This part closes the outer end of a pool robot's roller core and passes the drive into it. Measure from the core's end face.

Inward: the core's bore is 47.6 mm, tapering 0.7° a side. Three notches through its 2.2 mm wall, 7.2 wide and 6.1 deep, stand 120° apart, the first at 30°. An 8 mm axle ends 19 mm in and needs steadying so that two roller halves stay in line. A rubber mat of 29 mm radius, with fins that stand out to 46, ends flush with the core and must not creep off.

Outward: a pulley brings a hexagon, 18.85 mm across flats, whose end lies 5.5 mm inside. A 3.5 mm screw through its centre reaches 10.5 mm further in. A fixed bush flange, 38 mm across, stands 3.3 mm out and acts as the thrust face.

Worst torque is 6 N m, when one roller jams. It runs wet at 35 rpm, and the core must flood and drain. Quantity: 80,000 a year.

Torque enters by a hexagon and leaves by three notches, while the face rubs wet on a bush. Moulded acetal slides well, takes up little water and gives accurate sockets.

A 14 mm long plug presses into the core. Three lugs fill the notches: 6 N m at about 25 mm radius is 81 N each, roughly 7 MPa on the flanks. The hexagon socket is 19 mm across flats and engages 8.5 mm of the drive. A central boss meets the hexagon's end and takes its screw.

The 3 mm disc has a 30 mm radius, 1 more than the mat, and holds it in place. It leaves 0.3 mm to the bush flange.

Behind the socket a sleeve with an 8.6 mm bore overlaps the axle by 12.5 mm, with a chamfer to lead it in. Six 5 mm holes flood and drain the core.

The model, in CadQuery:

```python
"""Roller end. z runs outward along the roller's axis from the robot's middle; the core's end face is at z = 142."""

import math
import cadquery as cq

WALL = 2.5
THICK = 3
DRAFT = 0.7
PILOT = 2.7
BOSS_D = 8
HEX_AF = 19
HEX_SEAT = 136.5
DISC_X = 142
DISC_R = 30
CORE_R = 26
KEYS = 3
JOURNAL_D = 26
AXLE_D = 8
RUN = 0.3
CORE_WALL = 2.2


def lean(height, draft=DRAFT):
    return abs(height) * math.tan(math.radians(draft))


def cone(d, start, end, draft=DRAFT):
    height = abs(end - start)
    solid = cq.Solid.makeCone(
        d / 2, d / 2 - lean(height, draft), height, cq.Vector(0, 0, start), cq.Vector(0, 0, end - start)
    )
    return cq.Workplane(obj=solid)


def inward(start):
    """A workplane at height start that faces the robot's middle."""
    return cq.Workplane(cq.Plane(origin=(0, 0, start), xDir=(1, 0, 0), normal=(0, 0, -1)))


def lead_in(d, at, way, size=0.6):
    """The chamfer at the mouth of a bore that runs from height at along way."""
    return cone(d + 2 * size, at, at + way * (size + 0.2), 45)


disc, plug, floor = DISC_X + THICK, 2 * (CORE_R - CORE_WALL) + 0.08, HEX_SEAT - 8

end = cq.Workplane("XY", origin=(0, 0, DISC_X)).circle(DISC_R).extrude(THICK)
end = end.union(cone(plug, DISC_X, DISC_X - 14))
lug = inward(DISC_X).center(CORE_R - 4.2, 0).rect(8, 7).extrude(6, taper=4)
for i in range(KEYS):
    end = end.union(lug.rotate((0, 0, 0), (0, 0, 1), 30 + 360 / KEYS * i))
end = end.faces("<Z").edges().chamfer(0.6)
end = end.cut(cone(plug - 2 * WALL, DISC_X - 14, DISC_X))

end = end.union(cone(JOURNAL_D, DISC_X, floor - WALL)).union(cone(AXLE_D + 5, floor - WALL, floor - 18))
end = end.cut(inward(disc).polygon(6, HEX_AF / math.cos(math.pi / 6)).extrude(disc - floor, taper=DRAFT))

# flood and drain the core
end = end.cut(cq.Workplane("XY", origin=(0, 0, DISC_X)).polarArray(18.5, 0, 360, 6).circle(5 / 2).extrude(THICK))

end = end.union(cone(BOSS_D, floor, HEX_SEAT))
end = end.cut(cone(AXLE_D + 2 * RUN, floor - 18, floor - THICK))
end = end.cut(lead_in(AXLE_D + 2 * RUN, floor - 18, 1))
end = end.cut(cq.Workplane("XY", origin=(0, 0, floor - THICK)).circle(PILOT / 2).extrude(HEX_SEAT - floor + THICK))

result = end
```
